What is needed is the carrying handle of a toy mop bucket. The datum is midway between two 5 mm holes in the bucket's ears, which are 1.8 mm thick with outer faces 134 mm apart. The bucket's rim is an oval, 178 x 134 mm, with end arcs of 59 mm radius centred 30 mm from the middle.

The handle must swing from one end of the oval to the other. It lies down on a spout's lip 3.25 mm below the datum, or at the other end on a flange 1.2 mm below it that stands out 2.4 mm from the oval. Upright, it has to pass under a rail and may rise 98 mm at most. It lifts the full bucket, about 14 N, often with wet hands, and goes on without tools or loose fasteners. The order is for 100,000 a year.

A bow that follows the oval lies neatly round either end, so I offset its centre line 3.2 mm from the rim. The rod is 4 mm thick, which leaves 1.2 mm beside the bucket. Toward the middle it becomes a grip, 4.4 x 6.5 mm, which rises 94.4 mm when upright and so stays under the limit.

The piece is polypropylene, parted in its own plane, so no slides are needed. Each end has a boss whose shoulder stands 0.3 mm off the ear, and a 4.6 mm pivot. A slit of about 1.6 mm, which runs along the mould's pull, divides the pivot into two prongs. Their shared oval head is 6 mm long; each prong springs in by 0.5 mm to pass the 5 mm hole, then catches behind the ear.

Lifting puts only 7 N on each pivot. A deliberate outward pull of about 40 N should free one, by estimate, which I accept on a handle that carries 14 N.

The model, in CadQuery:

```python
"""Bail. The origin lies midway between the pivots."""

from math import atan, degrees
import cadquery as cq

CORE_DRAFT = 0.6
OVAL_A, OVAL_B, OVAL_C = 89, 67, 30  # half length, half width, centres of the end arcs
PIVOT_D = 5
PIVOT_PLAY = 0.4
PIVOT_BOSS = 8
PIVOT_FLOAT, PIVOT_HEAD_L, PIVOT_HEAD_W, PIVOT_LEAD = 0.3, 6, 4.2, 2.4  # the oval head and its lead-in
PIVOT_FREE, PIVOT_SLIT = 4.5, 1.6  # a slit makes two prongs, which spring together as the head passes the ear
BAIL_OUT, BAIL_D, BAIL_GRIP_W, BAIL_GRIP_H = 3.2, 4, 4.4, 6.5


def dome(r, height):
    ball = (r * r + height * height) / (2 * height)
    above = cq.Workplane("XY").box(4 * ball, 4 * ball, 2 * ball, centered=(True, True, False))
    return cq.Workplane("XY").sphere(ball).translate((0, 0, height - ball)).intersect(above)


OVAL_R = OVAL_A - OVAL_C
OVAL_D = (OVAL_C**2 - (OVAL_B - OVAL_R) ** 2) / (2 * (OVAL_B - OVAL_R))  # the side arcs' centres, across the middle
OVAL_JOIN = degrees(atan(OVAL_C / OVAL_D))  # where a side arc ends

y, shoulder, stud = OVAL_B + BAIL_OUT, OVAL_B + PIVOT_FLOAT, (PIVOT_D - PIVOT_PLAY) / 2
length = PIVOT_FLOAT + PIVOT_FREE

head = (
    cq.Workplane("XY", origin=(0, 0, length))
    .ellipse(PIVOT_HEAD_L / 2, PIVOT_HEAD_W / 2)
    .workplane(offset=PIVOT_LEAD)
    .ellipse(stud - 0.4, stud - 0.8)
    .loft()
)
bottom, top = PIVOT_SLIT / 2 - 0.1, PIVOT_SLIT / 2 + 0.2
slit_end = length + PIVOT_LEAD + 1
slit_outline = (
    cq.Sketch()
    .polygon([
        (bottom, PIVOT_FLOAT),
        (top, slit_end),
        (-top, slit_end),
        (-bottom, PIVOT_FLOAT),
        (bottom, PIVOT_FLOAT),
    ])
    .vertices("<Y")
    .fillet(0.6)
)
# Drafted to both sides of the parting plane
slit = (
    cq.Workplane("XZ")
    .placeSketch(slit_outline)
    .extrude(PIVOT_D, taper=-CORE_DRAFT)
    .mirror("XZ", union=True)
)
pivot = cq.Workplane("XY").circle(stud).extrude(length).union(head).cut(slit)

side = (
    cq.Workplane("YZ")
    .moveTo(y, 0)
    .circle(BAIL_D / 2)
    .revolve(OVAL_JOIN, (-OVAL_D, 0, 0), (-OVAL_D, 1, 0))
)
end = (
    cq.Workplane("YZ", origin=(-OVAL_C, 0, 0))
    .moveTo(OVAL_R + BAIL_OUT, 0)
    .circle(BAIL_D / 2)
    .revolve(10, (0, 0, 0), (0, 1, 0))
    .rotate((-OVAL_C, 0, 0), (-OVAL_C, 0, 1), OVAL_JOIN)
)
grip = (
    cq.Workplane("XZ")
    .moveTo(-OVAL_A - BAIL_OUT, 0)
    .ellipse(BAIL_GRIP_W / 2, BAIL_GRIP_H / 2)
    .revolve(85 - OVAL_JOIN, (-OVAL_C, 0, 0), (-OVAL_C, -1, 0))
)

# Boss and split, headed pivot
boss = (
    dome(PIVOT_BOSS / 2, 2)
    .union(cq.Workplane("XY").circle(stud).extrude(BAIL_OUT))
    .union(dome(stud, 1.8).translate((0, 0, BAIL_OUT)))
    .rotate((0, 0, 0), (1, 0, 0), -90)
    .translate((0, shoulder, 0))
)
pivot = pivot.rotate((0, 0, 0), (1, 0, 0), 90).translate((0, shoulder, 0))

result = side.union(end).union(grip).union(boss).union(pivot).mirror("XZ", union=True)
```
